Outside a toy's gearbox, a shaft turning at 14 rpm has to move the end of a pushrod round a circle 12.4 mm across. Design the arm between them.

From the gearbox's outer wall, x 0: the shaft is 2 mm steel, knurled to 2.17, and ends at x 4.45. The pushrod's near face runs at x 4.65 and its middle at x 5.85. The rod turns on a steel pin with a 3 mm journal; the pin's knurled shank, 2.4 mm across and 3 mm long, goes into the arm from the rod's side, and its shoulder has to land on the arm.

The rod pushes and pulls with up to 17 N when a child holds the mechanism, and the shaft's torque stays under 90 mN·m. We need 100,000 a year.

The arm must grip two knurled pins without cracking. Acetal is tough enough for a press fit, and moulding gives both holes in one shot.

It fills the space between wall and rod: 4.15 mm thick, 0.3 off the wall and flush with the shaft's end, which leaves 0.2 to the rod. The holes are 6.2 mm apart. The outline is a band round two circles, radius 3 at the shaft and 2.7 at the pin, so at least 1.3 mm of wall surrounds each hole.

The bores are 1.97 and 2.37, and each has a lead-in on the side its pin enters. The rod's 17 N acts 1.4 mm outside the arm; over the 3 mm shank that makes about 16 MPa at the hole's mouth, well inside acetal's strength. The outside drafts from the gearbox face, where the mould parts.

CAD program (build123d, mm):

```python
"""Crank, about the shaft's axis. The gearbox's outer wall is at x = -11 here, and the rod lies toward -x."""

import math
from build123d import *

RIB_DRAFT = 0.6
PIN_GRIP = 0.03  # interference on a pin; its knurl stands 0.17 over the diameter, which makes 0.2
LEAD_IN = 0.3  # chamfer of bores and pin ends
PIN_D = 2.0
PIN_SEAT = PIN_D - PIN_GRIP
CRANK_R = 6.2
CRANK_IN = -11.3
ROD_X = -15.6
ROD_SHANK_D = 2.4
CRANK_OUT = ROD_X + 0.15


def tan(degrees):
    return math.tan(math.radians(degrees))


def polar(centre, radius, degrees):
    return centre[0] + radius * math.cos(math.radians(degrees)), centre[1] + radius * math.sin(math.radians(degrees))


def bearing(a, b):
    """The direction from a to b, in degrees."""
    return math.degrees(math.atan2(b[1] - a[1], b[0] - a[0]))


PLANES = {"X": Plane.YZ, "Y": Plane.XZ, "Z": Plane.XY}


def belt(circles):
    """The outline that a band takes round circles (u, v, radius), given anticlockwise."""
    pairs = list(zip(circles, [*circles[1:], circles[0]]))
    normals = [bearing(a, b) - math.degrees(math.acos((a[2] - b[2]) / math.dist(a[:2], b[:2]))) for a, b in pairs]
    with BuildSketch() as sketch:
        with BuildLine():
            for k, (a, b) in enumerate(pairs):
                CenterArc(a[:2], a[2], normals[k - 1], (normals[k] - normals[k - 1]) % 360)
                Line(polar(a, a[2], normals[k]), polar(b, b[2], normals[k]))
        make_face()
    return sketch.face()


def placed(solid, axis, start, end):
    way = -1 if axis == "Y" else 1
    return PLANES[axis].offset(start * way).location * (solid if (end - start) * way > 0 else solid.mirror(Plane.XY))


def prism(face, axis, start, end, draft=0):
    """The sketch drawn along an axis from start to end, narrowing by the draft."""
    face, way = face if face.normal_at().Z > 0 else -face, (0, 0, abs(end - start))
    return placed(Solid.extrude_taper(face, way, draft) if draft else Solid.extrude(face, way), axis, start, end)


def peg(axis, at, start, end, d, draft=0):
    length = abs(end - start)
    solid = Solid.make_cone(d / 2, d / 2 - length * tan(draft), length) if draft else Solid.make_cylinder(d / 2, length)
    return placed(Pos(*at) * solid, axis, start, end)


def pad(face, axis, start, end, draft=0):
    add(prism(face, axis, start, end, draft))


def holes(axis, places, start, end, d, draft=0):
    add([peg(axis, at, start, end, d, draft) for at in places], mode=Mode.SUBTRACT)


def lead_in(axis, at, mouth, inward, d):
    """A chamfer at a bore's mouth; inward is 1 or -1 along the axis."""
    holes(axis, [at], mouth, mouth + inward * LEAD_IN, d + 2 * LEAD_IN, 45)


with BuildPart() as crank:
    pad(belt([(0, 0, 3), (CRANK_R, 0, 2.7)]), "X", CRANK_IN, CRANK_OUT, RIB_DRAFT)
    holes("X", [(0, 0)], 0, ROD_X, PIN_SEAT)
    holes("X", [(CRANK_R, 0)], 0, ROD_X, ROD_SHANK_D - PIN_GRIP)
    lead_in("X", (0, 0), CRANK_IN, -1, PIN_SEAT)
    holes("X", [(CRANK_R, 0)], CRANK_OUT, CRANK_OUT + LEAD_IN, ROD_SHANK_D + 0.2, 20)

result = crank.part
```
